- A robot's tilting wrist housing needs a hollow pivot on one side. A drive shaft for the tool passes through it.
- Datum: the wrist centre; sizes run outward along the tilt axis.
- Housing: a recess 85.02 across, floor at 17.5, face at 19. On a 68 circle it has six through holes for M5 at ±70°, ±109° and ±141°, and two 6.02 dowel holes at ±125°, all counted from the tool axis.
- The tilt runs in a ball bearing 80 x 100 x 10 at 20 to 30; peak load 2.1 kN.
- The drive shaft runs in a needle cup, 32 outside and 12 long, near 36; peak load 6 kN. A collar on that shaft starts at 42.5.
- Inside, the shaft's bevel gear reaches a radius of 27 at 23 and tapers at 45° to 21 at 29. Its mate on the tool axis reaches out to 27.
- A worm-like pinion turns from 30.6 outward, beyond a radius of 31.
- Greased; 1,500 a year.

Two bearings sit one behind the other, so the part is a stepped ring. An 85 rim centres it in the housing and backs the ball bearing's inner ring. The 80 seat follows, then a 54 neck that holds the needle cup from 30 to 42. The neck stays 0.5 short of the shaft's collar and inside the pinion's radius of 31.

The pinion turns only 0.6 in front of the ring's face while the tilt swings its screws past. The six M5 screws are therefore countersunk flush. They only just fit between neck and bearing seat: the countersinks end at the chamfer of the seat's edge.

The inside follows the bevel gear: a 55 bore that closes in a cone to 43. A milled pocket 10 deep clears the mating gear. Two blind dowel holes take the ends of the housing's dowels, which keep that pocket in line with the gear.

It is turned from 42CrMo4, its holes are cut on the mill, and the bearing seats are ground last, so that both run true to one axis.

The part in OpenSCAD (millimetres):

```openscad
// Bearing trunnion.

$fn = 96;

SHRINK = 0.02;
CUP_FITS = [0.025, 0.035];  // seats of drawn needle cups: N6 in steel and iron, R6 in aluminium
SLIDE = 0.02;
CLEAR_5 = 5.5;

BEARING_61816 = [80, 100, 10];
TILT_BEARING_Y = 20;
TRUNNION_FACE = TILT_BEARING_Y + BEARING_61816[2];
TRUNNION_SEAT = 17.5;
TRUNNION_PILOTS = [77, 85];
TILT_RADIUS = 34;
TILT_SCREWS = [70, 109, 141];
TILT_DOWELS = [125];
TILT_DOWEL_HOLE = 6 + SLIDE;  // a slip fit for the 6 mm dowels, here as in the housing

EDGE = 0.4;
TRUNNION_END = TRUNNION_FACE + 12;
COUNTERSINK = 11.2;
eps = 0.01;

module at_tilt(angles) {
    for (side = [1, -1], a = angles)
        rotate([0, 0, side * a]) translate([TILT_RADIUS, 0, 0]) children();
}

// The turned piece, with its standing edges chamfered.
module bearing_trunnion() {
    flange = TRUNNION_PILOTS[1] / 2;
    journal = (BEARING_61816[0] + SHRINK) / 2;
    boss = 54 / 2;
    bore = 55 / 2;
    neck = 43 / 2;
    cup = (32 - CUP_FITS[0]) / 2;

    rotate_extrude($fn = 360) polygon([
        // outside
        [flange - EDGE, TRUNNION_SEAT],
        [flange, TRUNNION_SEAT + EDGE],
        [flange, TILT_BEARING_Y - EDGE],
        [flange - EDGE, TILT_BEARING_Y],
        [journal, TILT_BEARING_Y],
        [journal, TRUNNION_FACE - EDGE],
        [journal - EDGE, TRUNNION_FACE],
        [boss, TRUNNION_FACE],
        [boss, TRUNNION_END - EDGE],
        [boss - EDGE, TRUNNION_END],
        // inside
        [cup + EDGE, TRUNNION_END],
        [cup, TRUNNION_END - EDGE],
        [cup, TRUNNION_FACE + EDGE],
        [cup + EDGE, TRUNNION_FACE],
        [neck, TRUNNION_FACE],
        [bore, 24],
        [bore, TRUNNION_SEAT + EDGE],
        [bore + EDGE, TRUNNION_SEAT]
    ]);
}

module mitre_relief() {
    translate([22, 0, TRUNNION_SEAT - eps])
        linear_extrude(10 + eps)
            offset(r = 6) offset(delta = -6) square([18, 43], center = true);
}

// A reamed hole over its deeper pilot drilling.
module dowel_hole() {
    translate([0, 0, TRUNNION_SEAT - eps]) {
        cylinder(d = TILT_DOWEL_HOLE, h = 8 + eps);
        cylinder(d = 5.8, h = 9 + eps);
    }
}

module screw_hole() {
    translate([0, 0, TRUNNION_SEAT - eps])
        cylinder(d = CLEAR_5, h = TRUNNION_FACE - TRUNNION_SEAT + 2 * eps);
    translate([0, 0, TRUNNION_FACE - COUNTERSINK / 2])
        cylinder(r1 = 0, r2 = COUNTERSINK / 2 + eps, h = COUNTERSINK / 2 + eps);
}

difference() {
    bearing_trunnion();
    mitre_relief();
    at_tilt(TILT_DOWELS) dowel_hole();
    at_tilt(TILT_SCREWS) screw_hole();
}
```
